Background: a four-pole motor carries surface magnets round its shaft. This piece supports them, closes their magnetic path and passes their torque to the shaft.

- Shaft: 24.02 mm diameter. An 8 mm wide, 70 mm long key stands to 15 mm from the axis, midway along the piece.
- End rings touch both ends, 78 mm apart.
- Magnets: eight 81° arcs, inside radius 21.55 mm, outside radius 28.5 mm, remanence 0.44 T. They lie in two rows of four, the second turned 7.5°.
- A 3 × 8 mm spring pin in every gap sets the pitch, seated 4 mm deep. From one end, the pins lie at 19.55 and 58.45 mm.
- Peak torque 8.1 N m; speed 5000 rpm.
- 2,000 a year.

Magnetic flux decides the material: the sleeve must be soft steel. Free-cutting 11SMnPb30 also turns, broaches and drills readily.

The outside is 43 mm, leaving 0.05 mm under the magnets for glue. The wall is 9.5 mm. Half a magnet's outer arc is 20 mm, so flux in the wall is at most about 20 × 0.44 / 9.5 = 0.93 T, below saturation.

The 24 mm bore shrinks onto the shaft with 0.02 mm interference. A keyway 8 mm wide runs right through, since a broach needs an open end. It reaches 15.3 mm from the axis, 0.3 mm above the key. It lies under the middle of a first-row magnet, where the wall carries little flux, and clear of the pin holes.

Eight 3 mm holes, 4 mm deep, take the pins. Both bore ends have 0.5 mm chamfers for assembly.

CAD program (CadQuery, mm):

```python
"""Rotor sleeve."""

from math import radians, tan
import cadquery as cq

LEAD_IN, EDGE_BREAK = 0.5, 0.3
SHEET = 0.5
SHEETS = 156
STACK_L = SHEET * SHEETS
SLOTS = 24
SLOT_ANGLE = 360 / SLOTS
POLES = 4
SLEEVE_D = 43
MAGNET_ROWS = 2
MAGNET_PLAY = 0.2
MAGNET_L = (STACK_L - MAGNET_PLAY) / MAGNET_ROWS - MAGNET_PLAY
MAGNET_SKEW = SLOT_ANGLE / 2  # the rows are offset against cogging
MAGNET_PLACES = [(k * 360 / POLES + row * MAGNET_SKEW, MAGNET_PLAY + row * (MAGNET_L + MAGNET_PLAY)) for row in range(MAGNET_ROWS) for k in range(POLES)]  # (its middle's angle, its start)
PIN_D = 3
PIN_DEPTH = 4
PIN_PLACES = [(angle + 180 / POLES, z + MAGNET_L / 2) for angle, z in MAGNET_PLACES]
SEAT_D = 24
KEY_W = 8
KEY_TOP = 15.3


def turned(points):
    """The solid that an outline of (radius, z) sweeps about z."""
    return cq.Workplane("XZ").polyline(points).close().revolve(360, (0, 0, 0), (0, 1, 0))


def drilled(d, depth, point=140):
    """A drilled blind hole from z = 0 downward."""
    return turned([(0, 0), (d / 2, 0), (d / 2, -depth), (0, -depth - d / 2 / tan(radians(point / 2)))])


def ring_outline(bore, outside, length, inner=LEAD_IN, outer=EDGE_BREAK):
    """The section of a plain ring with all four edges broken."""
    a, b = bore / 2, outside / 2
    return [(a + inner, 0), (b - outer, 0), (b, outer), (b, length - outer), (b - outer, length), (a + inner, length), (a, length - inner), (a, inner)]


def on_sleeve(angle, z):
    """A place on the rotor sleeve's outside, with z pointing outward."""
    return cq.Location((0, 0, 0), (0, 0, 1), angle) * cq.Location((SLEEVE_D / 2, 0, z), (0, 1, 0), 90)


sleeve = turned(ring_outline(SEAT_D, SLEEVE_D, STACK_L))
sleeve = sleeve.cut(cq.Workplane("XY").box(KEY_TOP, KEY_W, STACK_L, centered=(False, True, False)))

pin_hole = drilled(PIN_D, PIN_DEPTH, 118).val()
for place in PIN_PLACES:
    sleeve = sleeve.cut(cq.Workplane(obj=pin_hole.moved(on_sleeve(*place))))

result = sleeve
```
